A gas strut lifts a hollow plastic hood with 350 N. This part spreads the strut's push over the hood's flank.

- Datum: the strut's upper pin; Y runs along the part's axis, away from the strut's foot.
- Hood: two HDPE skins, each 4 mm, 25 mm over both. It creeps, so keep the pressure on the holes' edges in the inner skin near 1 MPa.
- Screws come from outside through 14 mm sleeves in both skins. They are M6 and reach 8.5 mm past the inner skin. Their number and places are free.
- Strut pin: a shoulder screw with an M8 thread 13 mm long. The inner skin has a 12 mm hole behind it, which takes the thread's end. The strut's centre line runs 5 mm off the part's face.
- Strut: its tube, 18 mm across, begins 28 mm from the pin and leans 4 to 8° from the part's axis as the hood swings.
- Washing, vibration.
- 400 a year.

HDPE sets the number of screws. Six sleeves give 350 / (6 x 14 x 4) = 1.04 MPa on the inner skin; four would give 1.56.

The plate is 9.53 mm S235, laser-cut and zinc-plated. It holds all threads itself, the six M6 with their full 8.5 mm and the M8 of the pin, so no loose nuts are needed inside the hood.

The strut shapes the rest. Its tube has a radius of 9 mm but runs only 5 mm off the face, so it would foul a full plate. The plate is therefore forked: two legs pass either side of the tube, 36 mm apart at the root and 54 mm at their ends, which leaves room for the lean.

The push acts 16.5 mm from the middle of the inner skin and tries to tip the plate with 350 x 0.0165 = 5.8 N m. Screw rows spread over 120 mm, from 75 mm below the pin to 45 mm above it, hold against that.

CAD program (CadQuery, mm):

```python
"""Strut plate. Bolted through both skins of the hood on six sleeves, which pass on the strut's push at 1 MPa. The strut's twist, 5.8 N m,
asks 24 N of each corner screw. The strut's tube lies between the legs."""

import cadquery as cq

T10 = 9.53
SHOULDER_THREAD = (8, 13)
STRUT_ROWS = ((42, -75), (42, -15), (26, 45))
STRUT_EDGE = 15
STRUT_WEB = 18

STRUT_SCREWS = [(s * x, y) for s in (1, -1) for x, y in STRUT_ROWS]

(wide, low), (_, middle), (narrow, high), edge = *STRUT_ROWS, STRUT_EDGE
right = [
    (STRUT_WEB, -STRUT_WEB),
    (wide - edge, low - edge),
    (wide + edge, low - edge),
    (wide + edge, middle + edge),
    (narrow + edge - 3, high + edge),
]
left = [(-x, y) for x, y in reversed(right)]

plate = cq.Workplane("XY").polyline(right + left).close().extrude(T10)

# Outer corners at the top and the feet, then the legs' inner corners, then the bends in the sides
plate = (
    plate.edges("|Z")
    .filter(lambda e: abs(e.Center().x) > wide - edge + 1 and abs(e.Center().y - middle - edge) > 1)
    .fillet(14)
)
plate = (
    plate.edges("|Z")
    .filter(lambda e: abs(e.Center().x) < wide - edge + 1 and e.Center().y < 0)
    .fillet(10)
)
plate = plate.edges("|Z").filter(lambda e: abs(e.Center().y - middle - edge) < 1).fillet(30)

result = (
    plate.faces(">Z")
    .workplane(origin=(0, 0, 0))
    .pushPoints(STRUT_SCREWS)
    .hole(6)
    .faces(">Z")
    .workplane(origin=(0, 0, 0))
    .hole(SHOULDER_THREAD[0])
)
```
